- Holds an upright laboratory rod, 12 to 12.7 mm in diameter, against a vee groove in the wall of a plastic case.
- The wall around the groove is a flat pad. Over its rounded edges it narrows from 62 mm, 40 mm below the datum, to 49 mm, 40 mm above it. The rod stands at most 10.2 mm proud of it.
- Datum: a point on the pad's centre line. Holes shared with the pad, for 3.2 mm rivets with 6.7 mm heads: 15 mm to each side, 15.5 below and 24.5 above.
- A hand screw presses on the rod 10.5 mm above the datum. It runs in an M5 press nut, which needs a 6.4 mm hole and reaches 2 mm inward.
- Screw force: up to 1,000 N, straight away from the pad.
- Wiped with water and ethanol.
- 4,500 a year.

The screw's reaction sets the thickness. The crown spans 16 mm between the middles of its walls, so with its ends held from turning, 1,000 N gives 1,000 × 16 / 8 = 2,000 N·mm. Carried by some 25 mm of crown, less the 6.4 mm hole, that is 161 MPa in 2 mm sheet. In 1.2 mm it would be 448 MPa, and annealed 304 yields near 205.

I laser cut the blank and bend it to a hat section. Stainless needs no coating where rods scrape it.

The channel is 14 mm wide inside, which leaves 0.65 mm each side of the thickest rod. It is 13 mm high, so the rod also passes the nut. Inside bends have a radius of one thickness, and the rivet heads clear them by about 0.6 mm. The bracket is 66 mm tall. The flanges narrow with the pad, from 55 mm overall at the bottom to 43 mm at the top, with 2 mm corners.

CAD program (build123d, mm):

```python
"""Rod bracket."""

from build123d import *

BRACKET_L = 66
BRACKET_T = 2  # soft sheet of 1.2 would yield under the screw's 1000 N
BRACKET_W, BRACKET_TOP_W, BRACKET_CORNER = 55, 43, 2
CHANNEL_W, CHANNEL_H = 14, 13  # inside
RIVET_X = 15
RIVET_YS = (-15.5, 24.5)
RIVET_HOLE = 3.3
RIVET_SPOTS = [(side * RIVET_X, y) for side in (-1, 1) for y in RIVET_YS]
WING_Y = 10.5
CLINCH_HOLE = 6.4


def mirrored(half):
    """A closed outline from its right half."""
    return half + [(-x, y) for x, y in reversed(half) if x]


side, t = (CHANNEL_W + BRACKET_T) / 2, BRACKET_T
with BuildPart() as bracket:
    with BuildSketch(Plane.XZ):
        with BuildLine():
            FilletPolyline(*mirrored([(BRACKET_W, t / 2), (side, t / 2), (side, CHANNEL_H + t / 2)]), radius=1.5 * t)
        trace(line_width=t)
    extrude(amount=BRACKET_L, both=True)
    with BuildSketch() as outline:
        Polygon(*mirrored([(BRACKET_W / 2, -BRACKET_L / 2), (BRACKET_TOP_W / 2, BRACKET_L / 2)]), align=None)
        fillet(outline.vertices(), BRACKET_CORNER)
    extrude(amount=2 * CHANNEL_H, both=True, mode=Mode.INTERSECT)
    with Locations(*RIVET_SPOTS):
        Hole(RIVET_HOLE / 2)
    with Locations((0, WING_Y)):
        Hole(CLINCH_HOLE / 2)

result = bracket.part
```
